Each leg actuator of a walking robot hangs from its frame by a universal joint. Design the fixed half of that joint. The datum is the joint's centre: y is the fixed axis, and z points away from the frame.

- The frame's face is at z = −38. It has two M8 threads at y = ±20 and a round-ended keyway along x, 14 mm wide, 28.2 mm long and 3.5 mm deep.
- The joint's steel cross ends at y = ±31. Its 14 mm pins reach to y = ±45.
- The pins turn in flanged bushes, 16 mm outside and 12 mm long, with a flange of 22 × 1 mm that faces the cross.
- The actuator swings and lifts by ±45°. Stay within 14.5 mm of the y axis on the side toward it. At full swing the joint's moving half reaches down to z = −26.2 between y = ±12.
- Load along the actuator: 2.4 kN in walking, 5.64 kN peak, both ways.
- Outdoors; 90 a year.

The pins need support on both sides of the cross, so this is a fork, milled from a block of 6061-T6 and anodised. Both lugs are reamed in line.

The lugs start at y = ±32.1: the cross, a 1 mm bush flange and 0.1 mm of play. They end flush with the pins at ±45, which makes them 12.9 mm thick. Their 13 mm nose radius stays inside the 14.5 mm limit and leaves 5 mm beside the bush. At peak load each lug carries 2.82 kN over 2 × 5 × 12.9 mm², or 22 MPa.

Bending is worse. At 45° of lift 3.99 kN of the peak load runs along y, and pushes one lug outward 27 mm above its root. That is 108 N m on 34 × 12.9² / 6 = 943 mm³, or 114 MPa, and 119 MPa with the pull on the lug; 6061-T6 yields at about 240 MPa, so it holds. But a sharp inner corner between lug and base would about treble that stress, just where this bending is highest and comes back with every step: in walking, 51 MPa would become some 150, and 6061-T6 bears only about 97 MPa over 500 million reversals. So that corner has a 3 mm radius. It raises the stress only about 1.5 times, to 76 MPa in walking and 179 MPa at the peak, and stays 2.6 mm clear of the screw heads.

The bushes go in from inside the fork, so the bores have a 1 mm lead-in there, which also takes the radius under the flange. The flanks widen to a base 34 mm wide and 11 mm thick, with two 9 mm screw holes. Its top, at z = −27, clears the moving half by 0.8 mm, so it can't be thicker. A key 13.9 mm wide and 3 mm high locates the bracket in the frame, so the screws need not.

The part in build123d (millimetres):

```python
"""Hip bracket."""

import math
from build123d import *

LEAD_IN = 0.5
CLEAR = {3: 3.4, 4: 4.5, 5: 5.5, 6: 6.6, 8: 9}
FRAME_FRONT = -38
HIP_BUSH_OD = 16
HIP_BUSH_T = 1
BUSH_LEAD_IN = 1
CROSS_HALF = 31
END_PLAY = 0.1
LUG_IN, LUG_OUT, LUG_NOSE = CROSS_HALF + HIP_BUSH_T + END_PLAY, 45, 13
BRACKET_W, BRACKET_FLOOR, BRACKET_SCREW_Y = 34, -27, 20
BRACKET_RADIUS = 3  # where the lugs meet the base, and bend most
KEY_W, KEY_L, KEY_H = 14, 28, 3  # locates the bracket
LOW, HIGH = (Align.CENTER, Align.CENTER, Align.MIN), (Align.CENTER, Align.CENTER, Align.MAX)
FLIP = Rot(180, 0, 0)


def at(points, z):
    return [Pos(x, y, z) for x, y in points]


def both_halves(half):
    return [*half, *[(-x, y) for x, y in reversed(half)]]


def bore(places, d, depth, lead=0):
    """Holes down from each place, with a lead-in."""
    with Locations(*places):
        Cylinder(d / 2, depth, align=HIGH, mode=Mode.SUBTRACT)
        if lead:
            Cone(d / 2, d / 2 + lead, lead, align=HIGH, mode=Mode.SUBTRACT)


def lug(nose, root, length, plane, foot=0):
    """A round nose at the origin, with flanks that run to a root of that half width, length along +y, and into a foot radius there."""
    turn = math.atan2(length, root) - math.acos(nose / math.hypot(root, length))
    x, y = nose * math.cos(turn), nose * math.sin(turn)
    toe = [(root + foot, length), (root + foot, length + 1)] if foot else []
    with BuildSketch(plane) as shape:
        with BuildLine():
            Polyline(both_halves([(x, y), (root, length), *toe]))
            ThreePointArc((-x, y), (0, -nose), (x, y))
        make_face()
        if foot:
            fillet([v for v in shape.vertices() if math.isclose(abs(v.X), root)], foot)
    return shape.sketch


BRACKET_HOLES = [(0, -BRACKET_SCREW_Y), (0, BRACKET_SCREW_Y)]
ALONG_Y = [Rot(-90, 0, 0), Rot(90, 0, 0)]


def bush_seats(ways, inside, outside):
    """Through both sides of a fork, with the lead-in on the inner faces; the outer edges are broken."""
    bore([way * Pos(0, 0, inside) * FLIP for way in ways], HIP_BUSH_OD, outside - inside, BUSH_LEAD_IN)
    bore([way * Pos(0, 0, outside) for way in ways], HIP_BUSH_OD, LEAD_IN, LEAD_IN)


with BuildPart() as bracket:
    with Locations((0, 0, FRAME_FRONT)):
        Box(BRACKET_W, 2 * LUG_OUT, BRACKET_FLOOR + BRACKET_RADIUS - FRAME_FRONT, align=LOW)
    extrude(lug(LUG_NOSE, BRACKET_W / 2, -BRACKET_FLOOR - BRACKET_RADIUS, Plane((0, 0, 0), (1, 0, 0), (0, 1, 0))), LUG_OUT, both=True)
    with BuildSketch(Plane.YZ):  # parts the lugs, down to the base's top
        RectangleRounded(2 * LUG_IN, -2 * BRACKET_FLOOR, BRACKET_RADIUS)
    extrude(amount=BRACKET_W, both=True, mode=Mode.SUBTRACT)
    with BuildSketch(Plane.XY.offset(FRAME_FRONT)):
        SlotOverall(KEY_L, KEY_W - 0.1)
    extrude(amount=-KEY_H)
    bush_seats(ALONG_Y, LUG_IN, LUG_OUT)
    bore(at(BRACKET_HOLES, BRACKET_FLOOR), CLEAR[8], BRACKET_FLOOR - FRAME_FRONT)

result = bracket.part
```
